A 51 V battery has four straight lines of bare aluminium busbars on top, and a dropped screw could bridge two of them. This part insulates one line; four to a battery makes 80,000 a year. The bars are 14 mm wide with level tops, and each line is 178.5 long. In the two inner lines, the last bar bends upward just beyond that length. At their other end, one bar lies crosswise and joins the two inner lines; its sense wire lands midway between them. Thin sense wires must reach the bars. Measured from the middle of the line, they land at 23.5 and 70.5 each way on the outer lines. On the inner lines they land at 0, at 47 each way, and at 78.25 toward the bent bar. A circuit board lies 6 mm above the inner lines. The two bent bars are the battery's poles and rise to this board side by side, 9.5 mm apart. A plastic wall between them ends 0.5 mm below their tops.

Only 6 mm is free above the inner lines and nothing loads the part, so a flat film is enough. I choose flame-retardant polycarbonate, 0.5 mm thick and self-adhesive, die cut with 2 mm corners. It needs no fixings and follows the bars.

It is 16 mm wide, which covers each edge of the bars by 1 mm. Only the bar that joins the inner lines runs on past the film: 7.5 mm of it stays bare between the two films. The nearest bare spot on another bar is 27 mm away, so I accept this. At 178.5 mm long it ends where the last bar starts to bend, so it lies flat.

This leaves the bent ends of the inner lines bare. The full 51 V stands between them, and a screw 10 mm long can lie across both until the circuit board covers them. The film can't run on over them, since the board takes its current from their tops. So I have the tops and edges of the bent ends covered with removable polyimide tape, which stands the heat of welding, before these bars are welded on. The tape starts where the film ends, so the film doesn't trap it, and it is peeled off only when the board is ready to go on. Both poles are then bare until the board lies on them, so loose screws and tools must be kept away from the battery for that moment.

The outer and inner lines have their wires in different places. Two versions could be mixed up on the bench, so I pierce one film for both: seven 4 mm holes at a 23.5 mm pitch and an eighth at 78.25. Each line uses four of them. Most of the spare holes fall over gaps between bars; one on each outer line leaves a 4 mm spot of metal bare, which I accept.

The part in CadQuery (millimetres):

```python
"""Busbar cover."""

import cadquery as cq

CELL_PITCH = 23.5
CELL_Y = [(k - 3.5) * CELL_PITCH for k in range(8)]
BAR_W = 14
# film on each row of busbars, pierced for the sense wires
COVER_W, COVER_L = BAR_W + 2, 2 * CELL_Y[-1] + BAR_W
COVER_HOLES = [(0, CELL_Y[0] + 4)] + [(0, y + CELL_PITCH / 2) for y in CELL_Y[:-1]]
FILM_T = 0.5

cover = (
    cq.Workplane("XY")
    .rect(COVER_W, COVER_L)
    .extrude(FILM_T)
    .edges("|Z")
    .fillet(2)
)
bores = cq.Workplane("XY").pushPoints(COVER_HOLES).circle(4 / 2).extrude(FILM_T)

result = cover.cut(bores)
```
